A robot's lifting arm straddles its hull and turns on a pin that crosses the hull from side to side. This part holds the pin in the hull.

Distances are from the hull's middle plane, the same on both sides:
- side plates of 4 mm weldable aluminium, from 121 to 125 mm, with holes cut to suit;
- a pin of 19.94 mm diameter, which must slide in and out for service;
- the arm's bush flanges, 32 mm across, whose inner faces lie at 126 mm and need 0.5 mm of play;
- a load of up to 1,550 N on the pin at 138 mm, on each side.

It works outdoors. We need 25 a year.

I make this one tube right across the hull, not a boss in each side. The load sits 15 mm outside the middle of the side plate, which makes 1,550 × 15 = 23 Nm. Two separate bosses would tilt in the 4 mm plates under that; a through tube sets one side's moment against the other's.

It is sawn from 6061-T6 hollow bar, which welds to the plates. At 32 mm outside and 20 mm inside the bending stress is about 9 MPa. The outside also matches the bush flanges, so they run on its full end face. A length of 251 mm puts the ends at 125.5 mm, which leaves the 0.5 mm of play and keeps the flanges off the side plates.

Welding pulls the bore out of true, so I buy the bar with a smaller bore and drill it to only 19.5 mm before welding. That leaves 0.5 mm for the reamer, which brings it to the drawn 20 mm afterwards, in the finished hull. The pin then has 0.06 mm of clearance.

The part in build123d (millimetres):

```python
"""Shoulder tube."""

from build123d import *

MEMBER_Y = 143
PIN_D = 20
BUSH_FLANGE_T = 2
BOSS_D = 32
BOSS_L = 30
WELD_PLAY = 0.5  # on each side of a pivot between two weldments
SHOULDER_TUBE_Y = MEMBER_Y - BOSS_L / 2 - BUSH_FLANGE_T - WELD_PLAY


def ring(outer, inner, plane=Plane.XY):
    with BuildSketch(plane) as sketch:
        Circle(outer / 2)
        Circle(inner / 2, mode=Mode.SUBTRACT)
    return sketch.sketch


end = SHOULDER_TUBE_Y
with BuildPart() as tube:
    extrude(ring(BOSS_D, PIN_D), end, both=True)

result = tube.part
```
